- Keeps two folded solar panels 2.6 mm apart, face to face, until they open in orbit.
- Sits in a 3.2 mm hole in a 1.6 mm board. An M2 screw with a 4 mm head comes from the board's other side.
- Datum: the hole's axis. The nearest solar cell begins 4.0 mm from it.
- The facing panel has an open 3.2 mm hole on the same axis, so contact must be outside that.
- Load: up to 80 N of pressure, if one pad took two panels of 0.1 kg at 40 g.
- Vacuum, with wide swings of temperature.
- 24 a year.

Everything here is round about one axis, so the pad is turned from 6061 bar in one chucking and then hard anodised.

A spigot of 3 mm locates it in the board. It is 1.5 mm long, 0.1 less than the board, so the screw pulls the head down onto the laminate before the spigot can touch the screw's head. The M2 thread runs right through, which gives it 4.1 mm of length in a small part and saves a nut.

The head is 2.6 mm high, the gap itself, and 6 mm across. That leaves 1 mm to the nearest cell. Over the facing hole it bears on a ring of 3.2 to 6 mm, about 20 mm², so 80 N presses with 4 MPa.

The model, in FreeCAD:

```python
"""Panel pad. The folded stop between two solar panels"""

import FreeCAD as App
import Part
from FreeCAD import Vector

PANEL_T = 1.6
PAD_D = 6
STACK_GAP = 2.6
SPIGOT = 3
SPIGOT_SHORT = 0.1


spigot = PANEL_T - SPIGOT_SHORT
pad = Part.makeCylinder(SPIGOT / 2, spigot)
pad = pad.fuse(Part.makeCylinder(PAD_D / 2, STACK_GAP, Vector(0, 0, spigot)))
pad = pad.cut(Part.makeCylinder(1, spigot + STACK_GAP + 2, Vector(0, 0, -1)))

result = pad.removeSplitter()
Part.show(result)
```
